The steering drive of a gantry robot stands on this base, on top of the ridge pipe. Origin: the steering pivot's axis, at the base's top face; x forward.

- Ridge: 42.4 mm pipe, axis 38 mm down, starting at x = 126, with M8 bolts at x = 205 and 300. Two saddle ribs reach your underside at x = 180 and 320.
- Pivot housing: 50 mm, at the origin.
- Motor deck: on four pillars with 12 mm spigots at x = 108 and 275, y = ±92.65. They set a gear centre distance of 171.25 mm.
- Cable socket: M16 at (250, -48).
- Hood: walls 236.6 mm apart inside, ends at x = -93 and 338, M5 screws at x = -20 and 265, 22 mm down.

A stalled rod pulls 1,070 N sideways, 300 mm behind the pivot. Outdoors. Ten a year.

What matters most here is where the holes are, since they set the gear mesh. Everything stands on one flat plate, so pivot and pillars share one surface.

It is S235, 5 mm thick, laser-cut and folded down along both long sides. The folds are 31 mm deep. They stiffen the part that overhangs the ridge behind the rear rib, where the pivot hangs, and they give the hood's side walls something to screw to. Five millimetres also gives the M5 threads a full diameter.

The plate is 236 mm wide and 425 mm long, so the hood drops over it with 0.3 mm of play at each side and 3 mm at each end.

The pivot's hole is 50.4 mm, a loose fit for a housing that is welded in. Welding pulls the plate, so the four 12 mm pillar holes are reamed afterwards, in a jig that locates in the pivot's bore. The bolt holes are 9 mm and the socket's hole is 16.3 mm.

CAD program (CadQuery, mm):

```python
"""Steering base. x is measured from the robot's middle, so the pivot's axis stands at x = -1400; z = 0 is the top face."""

import math

import cadquery as cq

M8_HOLE = 9
M16_HOLE = 16.3
STEER_X = -1400
STEER_STOP = 16
HOOD_X = (-1495, -1060)
HOOD_Z = 2600
HOOD_L = HOOD_X[1] - HOOD_X[0]
HOOD_SCREW_X = (-1420, -1135)
HOOD_SCREW_Z = 2609
BASE_Z, BASE_T, BASE_W, BASE_GAP = 2626, 5, 236, 5
BASE_TOP = BASE_Z + BASE_T
BASE_BOLT_X = (-1195, -1100)
BASE_SOCKET = (-1150, -48)
PIVOT_D = 50
SECTOR_HALF = 21
PILLAR_D = 18
PILLAR_SEAT = 12
STOP_ANGLE = math.radians(SECTOR_HALF + STEER_STOP)
STOP_PILLAR = (
    142 * math.cos(STOP_ANGLE) - PILLAR_D / 2 * math.sin(STOP_ANGLE),
    142 * math.sin(STOP_ANGLE) + PILLAR_D / 2 * math.cos(STOP_ANGLE),
)  # the two rear pillars are the steering's end stops: the toothed sector that turns about the pivot's axis meets them at 16 degrees either way
PILLARS = [(x, side * STOP_PILLAR[1]) for x in (STEER_X + STOP_PILLAR[0], -1125) for side in (-1, 1)]


def rounded_block(width, height, radius):
    """A block along the base, standing on the flanges' lower edge, with its two long top edges rounded."""
    return (
        cq.Workplane("XY", origin=(HOOD_X[0] + BASE_GAP, 0, drop))
        .box(HOOD_L - 2 * BASE_GAP, width, height, centered=(False, True, False))
        .edges("|X and >Z")
        .fillet(radius)
    )


drop = HOOD_Z - BASE_TOP
part = rounded_block(BASE_W, -drop, 2 * BASE_T).cut(rounded_block(BASE_W - 2 * BASE_T, -drop - BASE_T, BASE_T))

for d, points in (
    (PIVOT_D + 0.4, [(STEER_X, 0)]),
    (M8_HOLE, [(x, 0) for x in BASE_BOLT_X]),
    (PILLAR_SEAT, PILLARS),
    (M16_HOLE, [BASE_SOCKET]),
):
    part = part.cut(cq.Workplane("XY").pushPoints(points).circle(d / 2).extrude(-BASE_T))

hood_screws = (
    cq.Workplane("XZ")
    .pushPoints([(x, HOOD_SCREW_Z - BASE_TOP) for x in HOOD_SCREW_X])
    .circle(5 / 2)
    .extrude(BASE_W, both=True)
)

result = part.cut(hood_screws)
```
